This part is the backbone of a small racing quadcopter and joins its four motors to the body. From the aircraft's centre, with the nose toward -y, the motors stand at x and y = ±46 mm. Each has four M2 threads on a 9 mm circle, in line with x and y, and a 4 mm shaft clip that hangs below its foot. Posts with M2 threads stand on the part at (±11, -35) and (±10.5, 38), and two circuit boards need M2 screws on a 20 x 20 mm square about the centre. Side covers rest on it out to x = ±17.8.

In a hard landing each motor pushes up with 31 N. Motor and propeller weigh 13 g and should shake as little as possible. It lands on grit and damp grass; 400 are needed a year.

Landing load on long thin arms decides this part. I rout plate and arms as one piece from 3 mm 7075-T6, black anodised, so there are no joints to loosen. The arms are 6 mm wide. The farther root blend ends 41 mm from the motor's centre, so 31 N gives at most 31 x 41 / 9 = 141 MPa, well under the yield near 480 MPa.

Blends of 3 and 5 mm radius ease the arm roots. Each motor pad is four 3.2 mm radius lobes round the screws, which leaves 2.1 mm of metal outside each hole and little weight at the arm's end. A 4.6 mm centre hole clears the shaft clip.

Two windows in the belly save mass, and the middle one opens the lower board to air. Their 2 mm corners suit a 3 mm cutter. A bent arm scraps the whole plate, which I accept for the stiffness.

The part in CadQuery (millimetres):

```python
"""Bottom plate. Plate with its four arms in one piece."""

from math import cos, radians, sin
import cadquery as cq

M2_CLEAR = 2.2
MOTOR_XY = 46
ARM_L = MOTOR_XY / cos(radians(45))
ARM_W, ARM_BLEND = 6, 5
BOTTOM_T = 3
FRONT_POST, REAR_POST = (11, -35), (10.5, 38)
NOSE_Y, TAIL_Y = -38, 41
NOSE_HALF, WAIST_HALF, TAIL_HALF = 14, 17.8, 13.5
HIP_HALF = 19
CORNER_R = 3
PAD_LOBE_R, PAD_BLEND = 3.2, 4
CLIP_HOLE = 4.6
STACK_PITCH = 20  # 20 x 20 mm M2 board pattern
BELLY_WINDOWS = ((0, -20.5, 14, 7), (0, 0, 12, 12))  # x, y, width, length
BELLY_WINDOW_R = 2
MOTOR_PCD = 9  # four M2 on a 9 mm circle
ROTORS = (  # name, x, y, 1 if it turns anticlockwise from above, angle of its propeller's screws; the plate uses only x and y
    ("front right", -MOTOR_XY, -MOTOR_XY, 1, 9),
    ("front left", MOTOR_XY, -MOTOR_XY, -1, -57),
    ("rear left", MOTOR_XY, MOTOR_XY, 1, 60),
    ("rear right", -MOTOR_XY, MOTOR_XY, -1, -8),
)


def both_sides(*points):
    return [(side * x, y) for x, y in points for side in (-1, 1)]


def polar(r, angle):
    return r * cos(radians(angle)), r * sin(radians(angle))


def corners(body, *points):
    """The body's upright edges that lie nearest to the given points."""
    uprights = body.edges("|Z").vals()
    return body.newObject([
        min(uprights, key=lambda e: (e.Center() - cq.Vector(x, y, BOTTOM_T / 2)).Length)
        for x, y in points
    ])


POSTS = both_sides(FRONT_POST, REAR_POST)
STACK = both_sides((STACK_PITCH / 2, -STACK_PITCH / 2), (STACK_PITCH / 2, STACK_PITCH / 2))
MOTOR_HOLES = [polar(MOTOR_PCD / 2, 90 * k) for k in range(4)]

lobe = MOTOR_PCD / 2 * cos(radians(45))
waist = lobe + ((PAD_LOBE_R + PAD_BLEND) ** 2 - lobe ** 2) ** 0.5
neck_y = ARM_W / 2 + PAD_BLEND
neck = lobe + ((PAD_LOBE_R + PAD_BLEND) ** 2 - (neck_y - lobe) ** 2) ** 0.5

# motor pad: a lobe round each screw, with blends between
centres = [  # of the arcs, blend and lobe in turn
    (ARM_L - neck, -neck_y),
    (ARM_L - lobe, -lobe),
    (ARM_L, -waist),
    (ARM_L + lobe, -lobe),
    (ARM_L + waist, 0),
    (ARM_L + lobe, lobe),
    (ARM_L, waist),
    (ARM_L - lobe, lobe),
    (ARM_L - neck, neck_y),
]
arm = cq.Workplane("XY").moveTo(0, -ARM_W / 2).lineTo(ARM_L - neck, -ARM_W / 2)
for i, ((x0, y0), (x1, y1)) in enumerate(zip(centres, centres[1:])):
    t = (PAD_LOBE_R if i % 2 else PAD_BLEND) / (PAD_LOBE_R + PAD_BLEND)
    arm = arm.tangentArcPoint((x0 + t * (x1 - x0), y0 + t * (y1 - y0)), relative=False)
arm = (
    arm.tangentArcPoint((ARM_L - neck, ARM_W / 2), relative=False)
    .lineTo(0, ARM_W / 2)
    .close()
    .extrude(BOTTOM_T)
)

half = [(NOSE_HALF, NOSE_Y), (NOSE_HALF, -NOSE_HALF), (WAIST_HALF, -WAIST_HALF), (WAIST_HALF, WAIST_HALF), (HIP_HALF, HIP_HALF), (TAIL_HALF, REAR_POST[1]), (TAIL_HALF, TAIL_Y)]
plate = cq.Workplane("XY").polyline(half + [(-x, y) for x, y in half[::-1]]).close().extrude(BOTTOM_T)
plate = corners(plate, *both_sides(half[0], half[-1])).fillet(CORNER_R - 0.5)
for k in range(4):
    plate = plate.union(arm.rotate((0, 0, 0), (0, 0, 1), 45 + 90 * k))
step = ARM_W / 2 / cos(radians(45))
plate = corners(plate, *both_sides((NOSE_HALF, -NOSE_HALF - step), (WAIST_HALF, step - WAIST_HALF), (WAIST_HALF, WAIST_HALF - step))).fillet(ARM_BLEND)
plate = corners(plate, *both_sides((WAIST_HALF, WAIST_HALF + step))).fillet(CORNER_R)

for x, y, width, length in BELLY_WINDOWS:
    window = (
        cq.Workplane("XY", origin=(x, y, 0))
        .rect(width, length)
        .extrude(BOTTOM_T)
        .edges("|Z")
        .fillet(BELLY_WINDOW_R)
    )
    plate = plate.cut(window)

motors = [(x, y) for _, x, y, _, _ in ROTORS]
screws = [(x + dx, y + dy) for x, y in motors for dx, dy in MOTOR_HOLES]
plate = (
    plate.faces(">Z").workplane(origin=(0, 0, 0))
    .pushPoints(POSTS + STACK + screws)
    .hole(M2_CLEAR)
)
plate = (
    plate.faces(">Z").workplane(origin=(0, 0, 0))
    .pushPoints(motors)
    .hole(CLIP_HOLE)
)

result = plate
```
